A motor's power socket has to stand above its housing, on a sealed hollow box. Datum: the housing's flat roof under the socket's axis; x right seen from the shaft end, y rearward, z up.

The socket's 38.1 mm square plate lies at z = 32, with screw holes on a 29.4 square. Its shell, 28 mm across, and its solder cups reach 12 mm below the plate. The roof has M3 threads on the same square (they open into the motor, so thread locker on the screws seals them), 3.1 mm holes at (-17.5, 4) and (17.5, -4), a 20 x 8 lead window at y = 15 and an earth screw at (9, 2.5). The gaskets are squeezed to 1.5 mm on the roof and 1.15 under the plate.

Four leads, each with 40 mm to spare, must fold up inside. The socket must be earthed to the roof. A snagged cable pulls 200 N sideways at z = 53.7. Room: 45 wide, y from -31 to 24. IP65, 95 °C; 20,000 yearly.

Earthing and the cable pull both ask for metal, and a hollow box with columns inside suits die casting in A380. The pull tips the box with 10.7 N m, or 183 N on each of two screws 29.4 mm away from the other pair.

The four long screws run through 9 mm columns, cored from both ends and then drilled 3.4 mm. Round each screw a bare stop stands 1.5 mm proud below and 1.15 mm above. The stops set both gaskets' squeeze, carry the screws' load and earth the socket. With 29.35 mm between the gasket faces they make up the 32 mm.

The box is 41 mm wide and 52 mm long at its foot. A nose reaches forward for the spare lead and slopes back toward the top, where only the plate needs room. Walls are 3 mm, the roof 4 mm with a 29 mm opening. Two dowels pressed into the foot locate it.

The model, in CadQuery:

```python
"""Pedestal.

Z = 0 is the milled face on the lower gasket, 1.5 above the roof; X and Y are the brief's.
ROOF_Y, PEDESTAL_Y and POWER_TOP are heights above the shaft's axis.
"""

from math import radians, tan
import cadquery as cq

STOCK = 0.5  # on cast faces that are machined
DRAFT_OUT = 1.5
DRAFT_IN = 2.5
DRAFT_DEEP = 1
CLEAR = {2: 2.2, 2.5: 2.9, 3: 3.4, 4: 4.5, 5: 5.5}  # clearance holes by thread
GASKET_GAP = 1.5
FLANGE = 130
DOWEL_IN = 6
DOWEL_PRESS = 2.98
DOWEL_PILOT = 2.8
DOWEL_DRILL = 7.5
HOUSING = 129
ROOF_SKIM = 0.2
ROOF_Y = HOUSING / 2 - ROOF_SKIM
POWER_TOP = 118
PLATE_T = 2.7
PLATE_PITCH = 29.4
PLATE_HOLES = [(sx * PLATE_PITCH / 2, sy * PLATE_PITCH / 2) for sy in (1, -1) for sx in (1, -1)]
BARREL_H = 19
SHELL_HOLE = 29
PAD_GAP = 1.15
PAD_STOP_D = 6.5  # bare metal stops round the screws carry their load and earth the shell
STAND = PAD_GAP + PLATE_T + BARREL_H  # from a pad to its receptacle's top
PEDESTAL_Y = ROOF_Y + GASKET_GAP
PEDESTAL_H = POWER_TOP - STAND - PEDESTAL_Y
PEDESTAL_W, PEDESTAL_NOSE, PEDESTAL_TAIL, PEDESTAL_KNEE, PEDESTAL_R = 41, 8.5, 2.5, 6.5, 1.5
PEDESTAL_WALL, PEDESTAL_ROOF = 3, 4
PEGS, PEG_RIB_D = [(-17.5, 4), (17.5, -4)], 5.5  # dowels that locate it
COLUMN_D, COLUMN_CORE = 9, 4.3  # round the screws; cored from the foot and from the top, then drilled


def lean(depth, draft):
    return depth * tan(radians(draft))


def cones(places, d, z0, z1, draft):
    """Drafted bosses or core pins: d across at z0, narrower toward z1."""
    height = abs(z1 - z0)
    tip = d / 2 - lean(height, draft)
    pin = cq.Solid.makeCone(d / 2, tip, height, cq.Vector(0, 0, z0), cq.Vector(0, 0, 1 if z1 > z0 else -1))
    return cq.Workplane("XY").pushPoints(places).eachpoint(lambda loc: pin.moved(loc))


def facing(places, d, height):
    """What the mill takes off a gasket face at z = 0: all above it but the stops."""
    stops = cq.Workplane("XY").pushPoints(places).circle(d / 2).extrude(height)
    return cq.Workplane("XY").box(2 * FLANGE, 2 * FLANGE, height + 3, centered=(True, True, False)).cut(stops)


def pedestal_body(wall, height, draft):
    """The pedestal's outside, or with a wall its room; the nose points to -Y."""
    sections = []
    for z in (-STOCK, PEDESTAL_KNEE, height):
        width = PEDESTAL_W - 2 * wall - 2 * lean(z, draft)
        nose = PEDESTAL_NOSE * min(1, (PEDESTAL_H + STOCK - z) / (PEDESTAL_H + STOCK - PEDESTAL_KNEE))
        section = cq.Sketch().rect(width, width + nose + PEDESTAL_TAIL).vertices().fillet(PEDESTAL_R).reset()
        sections.append(section.moved(cq.Location(cq.Vector(0, (PEDESTAL_TAIL - nose) / 2, z))))
    return cq.Workplane("XY").placeSketch(*sections).loft(ruled=True)


def pedestal_casting():
    top, ceiling, draft = PEDESTAL_H + STOCK, PEDESTAL_H - PEDESTAL_ROOF, DRAFT_OUT + 0.3
    flare, out = 2 * lean(ceiling, draft), COLUMN_D / 2
    # Columns for the screws: the rear ones fill their corners, the front ones stand on the side walls
    column_x = PLATE_PITCH / 2 + out
    rear = (
        cq.Workplane("XY")
        .workplane(offset=ceiling)
        .pushPoints([(side * column_x, PLATE_PITCH / 2 + out) for side in (1, -1)])
        .rect(COLUMN_D, COLUMN_D)
        .offset2D(out + flare / 2)
        .extrude(-ceiling - STOCK, taper=draft)
    )
    front = (
        cq.Workplane("XY")
        .workplane(offset=ceiling)
        .pushPoints([(side * column_x, -PLATE_PITCH / 2) for side in (1, -1)])
        .slot2D(2 * COLUMN_D + flare, COLUMN_D + flare)
        .extrude(-ceiling - STOCK, taper=draft)
    )
    room = (
        pedestal_body(PEDESTAL_WALL, ceiling, draft)
        .cut(cones(PEGS, PEG_RIB_D + flare, ceiling, -STOCK, draft))
        .cut(rear)
        .cut(front)
        .faces(">Z")
        .edges()
        .fillet(0.8)
    )
    cast = pedestal_body(0, top, DRAFT_DEEP).cut(room)
    for face, end in ((-STOCK, -STOCK - GASKET_GAP), (top, top + PAD_GAP)):
        cast = cast.union(cones(PLATE_HOLES, PAD_STOP_D, face, end, 2 * DRAFT_IN))
        cast = cast.cut(cones(PLATE_HOLES, COLUMN_CORE, end, PEDESTAL_H / 2, DRAFT_IN))
    shell_d = SHELL_HOLE + 2 * lean(top - ceiling, 2 * DRAFT_IN)
    return cast.cut(cones([(0, 0)], shell_d, top, ceiling, 2 * DRAFT_IN))


# A dowel's blind hole up from z = 0, with its press bore and the drill's point
dowel_hole = (
    cq.Workplane("XZ")
    .polyline(
        [
            (0, 0),
            (DOWEL_PRESS / 2, 0),
            (DOWEL_PRESS / 2, DOWEL_IN),
            (DOWEL_PILOT / 2, DOWEL_IN),
            (DOWEL_PILOT / 2, DOWEL_DRILL),
            (0, DOWEL_DRILL + lean(DOWEL_PILOT / 2, 20)),
        ]
    )
    .close()
    .revolve(360, (0, 0, 0), (0, 1, 0))
    .val()
)

pedestal = (
    pedestal_casting()
    .cut(facing(PLATE_HOLES, PAD_STOP_D, GASKET_GAP).rotate((0, 0, 0), (1, 0, 0), 180))
    .cut(facing(PLATE_HOLES, PAD_STOP_D, PAD_GAP).translate((0, 0, PEDESTAL_H)))
    .cut(cq.Workplane("XY").pushPoints(PLATE_HOLES).circle(CLEAR[3] / 2).extrude(2 * PEDESTAL_H, both=True))
    .cut(cq.Workplane("XY").pushPoints(PEGS).eachpoint(lambda loc: dowel_hole.moved(loc)))
)

result = pedestal
```
